Two gull-wing doors of a toy car hang under the roof, and one piece has to keep their hinge pins up there. It also clamps the rubber pad that gives the doors friction.

Datum: the foot of the front of two roof bosses on the car's middle line. The other boss is 20.1 mm behind at the same level; both are 4.6 mm thick at the foot and take 2.2 mm screws.

The hinge axes lie 8.2 mm to each side. They are 4.8 mm above the datum at a point 9 mm ahead of it, and fall 4.2° rearward. The pins are 3.3 mm thick and lie from 5.7 to 8.7 mm ahead and 22.5 to 25.5 mm behind. The roof is flat, 1.95 mm above the axes and parallel to them. The pad is 2 mm thick, 11 mm long, 13.9 mm wide and centred on the front boss.

Between the pins, stay within 5.5 mm of the middle line, because the doors' arms swing there. Stay within 26 mm behind the datum. Each pin may push with 15 N. We need 100,000 a year, fitted by children.

The piece must seat four pins at once and press a pad against a sloping roof. I make it a stiff tray in moulded ABS, with a 1.5 mm floor and 1.4 mm side walls.

A 2.4 mm thick beam crosses each end, with a groove 3.5 mm wide for each pin. The grooves are open upward, so the doors are laid in place first and the tray then traps them against the roof. A 15 N push bears on 3.3 × 2.4 mm, or 1.9 MPa.

The tray's rims are cut parallel to the hinge axes and 0.3 mm above them. That leaves 1.65 mm under the roof for the 2 mm pad, which is therefore squeezed by 0.35 mm.

The tray is 9.6 mm wide between the beams and clears the doors' arms. Two 2.4 mm holes in its floor take the screws, and the bosses' feet set its height. All of it draws in one direction, so the mould needs no slide.

The part in build123d (millimetres):

```python
"""Hinge retainer. A stiff tray under the roof. Its end walls are the seats of the doors' pins, and its rims clamp the pad to the roof

Drawn in the car's place: x runs rearward, z up, and the brief's datum lies at (92.5, 0, 58.1).
"""

import math
from build123d import *

DRAFT = 1
CLEAR = 2.4
HINGE_Y = 8.2
HINGE_TILT = 4.2
HINGE_PIN = 3.3
HINGE_ROOF = 1.95
HINGE = Plane((83.5, -HINGE_Y, 62.9)).rotated((0, HINGE_TILT, 0))
HINGE_SCREWS, HINGE_PLATE_Z, HINGE_PLATE = (92.5, 112.6), 58.1, 1.5
HINGE_SEATS, SEAT_BEAM, TRAY_HALF = (83.8, 115.3), 2.4, 4.8
HINGE_PAD = (11, 2)
PAD_CLAMP = 0.35
TRAY_TOP = HINGE_ROOF + PAD_CLAMP - HINGE_PAD[1]  # above the hinges


def outline(points, inward=0):
    """A flat face through corners (u, v) or (u, v, radius)."""
    clockwise = sum(a[0] * b[1] - b[0] * a[1] for a, b in zip(points, points[1:] + points[:1])) < 0
    with BuildSketch() as sketch:
        Polygon(*(p[:2] for p in (points[::-1] if clockwise else points)), align=None)
        for u, v, radius in (p for p in points if len(p) == 3):
            fillet(sketch.vertices().sort_by_distance((u, v, 0))[0], radius)
        if inward:
            offset(amount=-inward, kind=Kind.INTERSECTION)
    return sketch.face()


def oblong(u0, u1, v0, v1, radius=0):
    return [(u, v, radius) if radius else (u, v) for u, v in ((u0, v0), (u1, v0), (u1, v1), (u0, v1))]


def prism(shape, plane, start, end, taper=0, inward=0):
    """An outline on the plane at start, drawn along its normal to end and narrowing by taper degrees."""
    face = shape if isinstance(shape, Face) else outline(shape, inward)
    with BuildPart() as solid:
        extrude(face, abs(end - start), dir=(0, 0, 1))
        if taper:
            draft(solid.faces().filter_by(Plane.XY, reverse=True), Plane.XY, taper)
    return plane.offset(start) * (solid.part if end > start else solid.part.mirror(Plane.XY))


def along_z(shape, start, end, taper=0, inward=0):
    return prism(shape, Plane.XY, start, end, taper, inward)


def block(x0, x1, y0, y1, z0, z1):
    return Solid.make_box(abs(x1 - x0), abs(y1 - y0), abs(z1 - z0), Plane((min(x0, x1), min(y0, y1), min(z0, z1))))


def rod(start, end, d):
    way = Vector(end) - Vector(start)
    return Solid.make_cylinder(d / 2, way.length, Plane(start, z_dir=way))


def beyond(plane, level, reach=150):
    """All that lies on the far side of a plane, from level on."""
    return plane * block(-reach, reach, -reach, reach, level, level + reach)


def pair(solid):
    return [solid, solid.mirror(Plane.XZ)]


def hinge_z(x):
    return HINGE.origin.Z - (x - HINGE.origin.X) * math.tan(math.radians(HINGE_TILT))


z0, z1, half = HINGE_PLATE_Z - HINGE_PLATE, HINGE_PLATE_Z, HINGE_PIN / 2 + 0.1
(front, rear), rim = HINGE_SEATS, HINGE.origin.Z + 1
with BuildPart() as retainer:
    add(along_z(oblong(front + 0.5, rear + SEAT_BEAM - 0.5, -TRAY_HALF, TRAY_HALF), z0, rim, DRAFT))
    add([along_z(oblong(front, rear + SEAT_BEAM, 1.4 - TRAY_HALF, TRAY_HALF - 1.4), rim, z1, DRAFT), beyond(HINGE, TRAY_TOP)], mode=Mode.SUBTRACT)
    for x in HINGE_SEATS:
        add(along_z(oblong(x, x + SEAT_BEAM, -HINGE_Y - half - 1.6, HINGE_Y + half + 1.6), z0, hinge_z(x) + 1.2, 0.6))
    add([*pair(HINGE * rod((-1, 0, 0), (40, 0, 0), 2 * half)), *pair(HINGE * block(-1, 40, -half, half, 0, 3))], mode=Mode.SUBTRACT)
    with Locations(*((x, 0, z1) for x in HINGE_SCREWS)):
        Hole(CLEAR / 2)

result = retainer.part
```
